A folded sheet cover hides the beam of a gripper jaw. This cap closes its right end, as seen from the sack, and holds the cover in place without screws in its outer face. The datum is the beam's axis at its end face.

- Beam: octagon, 30 mm across flats.
- Cover: 2 mm sheet, 65 mm high and centred on the axis, with its outer face 28 mm outward. It reaches 3.5 mm past the beam. Its bottom ends in a lip 9 mm high, 6.5 to 8.5 mm inward of the axis.
- The cover's top is cut back to 0.4 mm short of the beam's end, from its inner edge, 36.5 mm inward, to 14.5 mm outward.
- Guide plate: its back stands 37 mm inward of the axis, and its lower edge 51 mm below it.
- The last finger on the beam ends 11.4 mm short of the beam's end.
- One M5 screw enters the beam 5.25 mm from its end, from below, leaning 32 degrees toward the sack.
- It carries half of a 0.7 kg cover, at twice its weight.
- 200 a year, in dust.

The shape combines a socket, a flange, a notch for the lip and a slanted screw seat, and the load is only about 7 N. Printing in PA12 powder makes all of it in one piece, with no mould for 200 a year.

A plug reaches 10.5 mm back over the beam, inside the cover, and carries the cover on its outside. The fits have 0.4 mm of play a side, which suits sintered nylon and bent sheet. Only the socket sits 0.4 mm outward of the beam's axis: it touches the beam's inner flat and leaves 0.8 mm at the outer one.

The flange is 3.5 mm thick, so it ends flush with the cover. It fills the cut in the cover's top wall, and the edge of that cut keeps the cover from sliding along the beam. At the bottom the flange is notched round the lip.

The screw's head bears 19 mm from the beam's axis on a flat seat, with room cut round it. It draws the cap onto the beam from below, so the outer face stays plain.

CAD program (CadQuery, mm):

```python
"""Right end cap."""

import math
import cadquery as cq

CLEAR = {3: 3.4, 4: 4.5, 5: 5.5, 6: 6.6, 8: 9, 10: 11}
BEAM_L = 750
BEAM_AF = 30
BEAM_R = 3.5
COVER_L, COVER_T, COVER_H, COVER_IN, COVER_OUT, COVER_R, COVER_LIP_Y, COVER_LIP, COVER_LIP_R = 757, 2, 65, -21.5, 43, 5, 6.5, 9, 2
HEAD_NOTCH_Y = 29.5
END_T = (COVER_L - BEAM_L) / 2
LIP_NOTCH = (10, 14)                # in the end caps, round the cover's lip: breadth at its top and foot
END_PLAY, END_SOCKET, END_WALL, END_SCREW = 0.4, 10.5, 3, 5.25     # socket on the beam's end
END_SLANT, END_SEAT, END_ROOM = 32, 19, 5.4         # its screw slants up from below, between the guide plate and the cover's lip


def rounded(corners):
    """A sketch through corners (x, y) or (x, y, radius)."""
    points = [c[:2] for c in corners]
    sketch = cq.Sketch().polygon(points + points[:1])
    for x, y, radius in (c for c in corners if len(c) == 3):
        sketch = sketch.vertices(cq.selectors.NearestToPointSelector((x, y, 0))).fillet(radius).reset()
    return sketch


def octagon(across=BEAM_AF):
    return (
        cq.Sketch()
        .regularPolygon(across / 2 / math.cos(math.pi / 8), 8, 22.5)
        .vertices()
        .fillet(BEAM_R)
        .reset()
    )


def plate(sketch, depth):
    """A sketch (y, z) extruded along x from the beam's end."""
    return cq.Workplane("YZ").placeSketch(sketch).extrude(depth)


def end_seat(x):
    """Under an end screw's head; z points out along the screw."""
    slant = math.radians(END_SLANT)
    out = cq.Vector(0, -math.sin(slant), -math.cos(slant))
    return cq.Plane(origin=cq.Vector(x, BEAM_AF / 2, 0) + out * END_SEAT, xDir=(1, 0, 0), normal=out)


def cover_section(grow=0):
    """The folded sheet's section (y, z), made thicker on both faces by grow."""
    top, t, lip = COVER_H / 2 + grow, COVER_T + 2 * grow, COVER_LIP - COVER_H / 2 + grow
    out, back, r, lip_r = COVER_OUT + grow, COVER_LIP_Y - grow, COVER_R - grow, COVER_LIP_R - grow
    return rounded([(COVER_IN - grow, top), (out, top, r + t), (out, -top, r + t), (back, -top, lip_r + t), (back, lip), (back + t, lip),
                    (back + t, t - top, lip_r), (out - t, t - top, r), (out - t, top - t, r), (COVER_IN - grow, top - t)])


def lip_room():
    """What an end cap's flange leaves free round the cover's lip."""
    back, foot, tip = COVER_LIP_Y - END_PLAY, COVER_T - COVER_H / 2, COVER_LIP + END_PLAY - COVER_H / 2
    return rounded([(back, foot - 2 * COVER_T), (back + LIP_NOTCH[1], foot - 2 * COVER_T), (back + LIP_NOTCH[1], foot),
                    (back + LIP_NOTCH[0], tip, COVER_LIP_R), (back, tip)])


def make_right_end_cap():
    """x = 0 is the beam's end; y = 0 is its inner flat, 15 mm inward of its axis, and y points outward.
    The plug carries the cover, and the flange keeps it from sliding."""
    top = COVER_H / 2
    head = (
        cq.Workplane("XY", origin=(0, COVER_IN, top - 2 * COVER_T))
        .box(END_T, HEAD_NOTCH_Y - END_PLAY - COVER_IN, 2 * COVER_T, centered=False)
    )
    flange_outline = rounded([(COVER_IN, -top, 3), (COVER_LIP_Y + COVER_T, -top), (COVER_LIP_Y + COVER_T, 1 - top),
                              (COVER_OUT - 1, 1 - top, COVER_R), (COVER_OUT - 1, top - 1, COVER_R), (COVER_IN, top - 1)])
    flange = (
        plate(flange_outline, END_T)
        .cut(plate(cover_section(END_PLAY), END_T))
        .cut(plate(lip_room(), END_T))
        .union(head)
        .edges(">Z")
        .edges(">X")
        .fillet(COVER_T)
    )

    plug_outline = rounded([(-END_WALL, 1 - top), (COVER_OUT - 1, 1 - top, COVER_R),
                            (COVER_OUT - 1, top - 1, COVER_R), (-END_WALL, top - 1)])
    socket = plate(octagon(BEAM_AF + 2 * END_PLAY), -END_SOCKET).translate((0, BEAM_AF / 2 + END_PLAY, 0))
    window = (
        plate(cq.Sketch().rect(20, 8).vertices().fillet(2).reset(), -END_SOCKET)
        .translate((0, BEAM_AF / 2 + END_WALL, top - 9))
    )
    plug = (
        plate(plug_outline, -END_SOCKET)
        .cut(plate(cover_section(END_PLAY), -END_SOCKET))
        .cut(socket)
        .cut(window)
    )

    seat = end_seat(-END_SCREW)
    screw_hole = cq.Workplane(seat).circle(CLEAR[5] / 2).extrude(-2 * END_WALL)
    head_room = (
        cq.Workplane(seat)
        .center(0, -END_ROOM)
        .box(END_SOCKET, BEAM_AF, BEAM_AF, centered=(True, False, False))
    )
    return flange.union(plug).cut(screw_hole).cut(head_room)


result = make_right_end_cap()
```
